Please design the conductor that brings firing pulses of 0.2 A to the centre of a clamped thyristor chip. Origin: centre of the gate, on the chip's face, z away from the chip.

The gate contact is 3.5 mm across. A plastic plunger in a 4 mm bore, with a slot 1 mm wide in its side, pushes the conductor onto the gate with 2.5 N. From the bore an open channel, 1.5 mm wide, leads outward between z = 0.3 and 2.3 mm. Its walls are live copper, so a silicone sleeve, 1.2 mm outside and 19.3 mm long, goes over the conductor. A rubber lip on the chip's rim reaches up to z = 0.7 mm. The plastic wall round the stack ends 19.7 mm from the axis; beyond it a lead is soldered on. The contact must stay good for the module's life with no maintenance. 40,000 a year.

A 0.6 mm copper wire carries 0.2 A at 0.7 A/mm², and is stiff enough to keep its shape while it is laid into the open channel. Silver plating keeps the pressed contact from tarnishing into a bad one at such small currents.

The end is headed to 1.5 x 0.3 mm. That lies well inside the 3.5 mm gate and is wider than the plunger's 1 mm slot, so the plunger has a shoulder to press on.

The wire then makes one bend, with 0.7 mm radius on its centreline, and runs out at z = 1.4 mm. There the sleeve occupies 0.8 to 2.0 mm: clear of the rubber lip below and inside the channel above.

It reaches 21.5 mm. The sleeve starts at the end of the bend and stops at 20 mm, just past the plastic wall, which leaves 1.5 mm bare for solder.

The part in CadQuery (millimetres):

```python
"""Gate wire."""

import cadquery as cq

GATE_WIRE, GATE_HEAD_D, GATE_HEAD_H = 0.6, 1.5, 0.3
GATE_RISE, GATE_BEND, GATE_REACH = 1.4, 0.7, 21.5

path = (
    cq.Workplane("XZ")
    .moveTo(0, 0)
    .lineTo(0, GATE_RISE - GATE_BEND)
    .tangentArcPoint((GATE_BEND, GATE_BEND))
    .lineTo(GATE_REACH, GATE_RISE)
)
wire = cq.Workplane("XY").circle(GATE_WIRE / 2).sweep(path)
head = cq.Workplane("XY").circle(GATE_HEAD_D / 2).extrude(GATE_HEAD_H)

result = wire.union(head)
```
